This is the main spar of a vacuum lifter, and also its vacuum reservoir. Positions count from the middle of its length.

- Hold at least 6.5 litres at -80 kPa.
- Two sleeves with a 72 mm square bore slide along it, with their centres 336 to 953 mm from the middle.
- A flange 586 mm long, centred and welded on top, carries it. A plate 64 mm long, welded under the middle, pulls down with up to 2.35 kN.
- Load: 2.35 kN downward at each side, up to 995 mm out.
- Welded end closures, 12 mm thick, have their outer faces at 996 mm each way. Each has a vent hole of 24.5 mm, tapped G3/4 and plugged after coating: 16 mm in front of the centre at the negative end, 16 mm behind it at the positive end.
- Port spigots to be welded in: two of 17.8 mm in the front face at -135 and +110 mm, and one of 13.8 mm in the underside at +116 mm, all on the faces' centre lines.
- Damp air gets inside.
- 60 a year.

One closed section can be both spar and tank, so I saw it from square S235 tube. The sleeves' 72 mm bore leads to 70 mm outside, with 2 mm of play for tube tolerance and zinc. The closures take 24 mm of the 1,992 mm, which leaves a tube of 1,968 mm.

With a 4 mm wall the bore is 3,830 mm², so it holds 7.5 litres. Bending is worst at the flange's end: 2.35 kN x 702 mm = 1.65 kN m, on 20.6 cm³, gives 80 MPa. The vacuum adds about 10 MPa in the flat walls.

The three holes are 18, 18 and 14 mm, 0.2 mm over their spigots, so that the bosses locate themselves for welding. The front pair lies at mid-height, where bending stress is lowest. Hot-dip galvanising after welding protects the inside as well. The beam is dipped on its side with both closures' vents open, so that one lies high for the air and one low for the zinc; with the vents shut it could burst in the bath.

The part in CadQuery (millimetres):

```python
"""Beam."""

import cadquery as cq

BEAM_OVERALL = 2000
BEAM = 70
BEAM_WALL = 4
STOP_T = 4
BEAM_L = BEAM_OVERALL - 2 * STOP_T
PLUG_T = 12
BEAM_TUBE_L = BEAM_L - 2 * PLUG_T
BOSS_SEAT = 18
DRAIN_SEAT = 14
TEE_X, CHECK_X, DRAIN_X = -135, 110, 116


def square_tube(size, wall, length):
    """A square precision tube, EN 10305-5, with its inner seam scarfed: sides within 0.3 to 0.5, wall within 0.35."""
    bore = size - 2 * wall
    inside = cq.Workplane("XY").box(length, bore, bore).edges("|X").fillet(wall)
    return cq.Workplane("XY").box(length, size, size).edges("|X").fillet(2 * wall).cut(inside)


beam = (
    square_tube(BEAM, BEAM_WALL, BEAM_TUBE_L)
    .copyWorkplane(cq.Workplane("XZ", origin=(0, -BEAM / 2, 0)))
    .pushPoints([(TEE_X, 0), (CHECK_X, 0)])
    .circle(BOSS_SEAT / 2)
    .cutBlind(-(BEAM_WALL + 1))
    .copyWorkplane(cq.Workplane("XY", origin=(0, 0, -BEAM / 2)))
    .pushPoints([(DRAIN_X, 0)])
    .circle(DRAIN_SEAT / 2)
    .cutBlind(BEAM_WALL + 1)
)

result = beam
```
